On a switch's handle shaft, one crank drives the mechanism, limits the handle's travel and interlocks it with the door.

Seen from above with the switch off, angles run counterclockwise from the right; the door is at 90°.

- Shaft: 25.4 mm, with flats 14 mm apart that face 90° and 270° at off. It turns 85° clockwise to on.
- Link pivot: 7 mm riveted shank, 71.5 mm out at 323.5°.
- Stop pin: 15.9 mm across, 55 mm out at 219.5°. It ends the travel both ways.
- Door catch: a tab 16 mm wide, 45 to 48.4 mm in front of the shaft. It leaves forward with the door. It must be free at off, and barred after 8° of turn.
- With the door open, a sprung slide's tab stands 55.6 to 59 mm in front, its edge 8 mm left of centre. It must block the crank. The shut door holds the tab back at 41.6 to 45 mm, where the crank must clear it all the way to on.
- Forced handle: 63.5 N m.
- The shut door is 79 mm in front of the shaft.
- 1,500 a year.

Three jobs at one level can share one flat piece, laser cut from 4.76 mm S355 and zinc plated. A flatted hole carries the torque from the shaft.

Two arms meet the single stop pin: a spoke at off, and the link's arm at on. They stand 123° apart, which leaves the 85° of travel between them.

From the spoke a curved finger runs round toward the door. Its inner edge is at 51 mm radius, just in front of the catch. At off its tip ends 1.7 mm beside the catch, so the door opens; 8° later it overlaps the catch by 6 mm.

With the door open, the slide's tab meets that tip. A forced handle then presses with 63.5 / 0.0555 = 1,140 N. The finger is 12 mm deep at the tip, but its heel and the spoke are 20 mm. Where they join, the stress is 1,140 × 70 / 317 = 250 MPa, below the 355 MPa yield. At 12 mm depth it would be about 700 MPa, and the crank would bend.

The part in build123d (millimetres):

```python
"""Handle crank. Its curved finger passes in front of the door's catch within the handle's first 8 degrees; the finger's deep heel bears a hand that forces the interlock."""

from math import asin, atan2, degrees, radians, sin
from build123d import *

RIGHT = Vector(1, 0, 0)
UP = Vector(0, 0, 1)
PLATE = 4.76
ROTOR_SWING = 40
HANDLE_SWING, TOGGLE_OFF, TOGGLE_ON = 85, 55, ROTOR_SWING  # the toggle rests so far to each side of dead centre
TOGGLE_SWING, FREE_SWING = TOGGLE_OFF + TOGGLE_ON, TOGGLE_OFF
DRIVE_SWING = TOGGLE_SWING + FREE_SWING
LINK_WAY = 281
DRIVE_R = 50
HANDLE_STOP_R = 55
CRANK_R = DRIVE_R * sin(radians(DRIVE_SWING / 2)) / sin(radians(HANDLE_SWING / 2))
ARM_W = 20
STOP_D = 15.875
PIVOT_SHANK = 7
SHAFT_D = 25.4
FLATS = 14
FINGER_R = 57
FINGER_W = 12


def polar(radius, angle):
    return (RIGHT * radius).rotate(Axis.Z, angle)


def heading(way):
    return degrees(atan2(way.Y, way.X))


def stop_angle(radius):
    """Between an arm and the stop pin that it touches."""
    return degrees(asin((ARM_W + STOP_D) / 2 / radius))


CRANK_PIN = polar(CRANK_R, LINK_WAY + HANDLE_SWING / 2)
HANDLE_STOP_WAY = LINK_WAY - HANDLE_SWING / 2 - stop_angle(HANDLE_STOP_R)


def facing(way, points):
    """Places whose z axis points that way."""
    return [Plane(Vector(point), z_dir=way).location for point in points]


def holes(way, d, points, reach=8):
    """Round holes in the piece being built, to both sides of each point."""
    with Locations(*facing(way, points)):
        Cylinder(d / 2, 2 * reach, mode=Mode.SUBTRACT)


def arm(tip, width=ARM_W, root=Vector()):
    """A round-ended arm in the sketch being drawn."""
    with Locations((root + tip) / 2):
        SlotCenterToCenter((tip - root).length, width, rotation=heading(tip - root))


def bow(radius, start, sweep, width, mode=Mode.ADD):
    """A round-ended arc about the origin of the sketch being drawn."""
    SlotArc(Edge.make_circle(radius, start_angle=start, end_angle=start + sweep), width, mode=mode)


def flatted_hole():
    with BuildSketch() as hole:
        Circle(SHAFT_D / 2 + 0.1)
        Rectangle(2 * SHAFT_D, FLATS + 0.15, mode=Mode.INTERSECT)
    return hole.sketch


spoke, heel, tip = HANDLE_STOP_WAY - stop_angle(HANDLE_STOP_R), 140, 106
inside = FINGER_R - FINGER_W / 2
with BuildPart() as crank:
    with BuildSketch() as outline:
        Circle(28)
        arm(CRANK_PIN)
        arm(polar(inside + ARM_W / 2, spoke))
        bow(FINGER_R, tip, heel - tip, FINGER_W)
        bow(inside + ARM_W / 2, heel, spoke - heel, ARM_W)
        fillet(outline.vertices().sort_by_distance(polar(inside, spoke - 10))[0], 4)
        add(flatted_hole(), mode=Mode.SUBTRACT)
    extrude(amount=PLATE)
    holes(UP, PIVOT_SHANK + 0.1, [CRANK_PIN])

result = crank.part
```
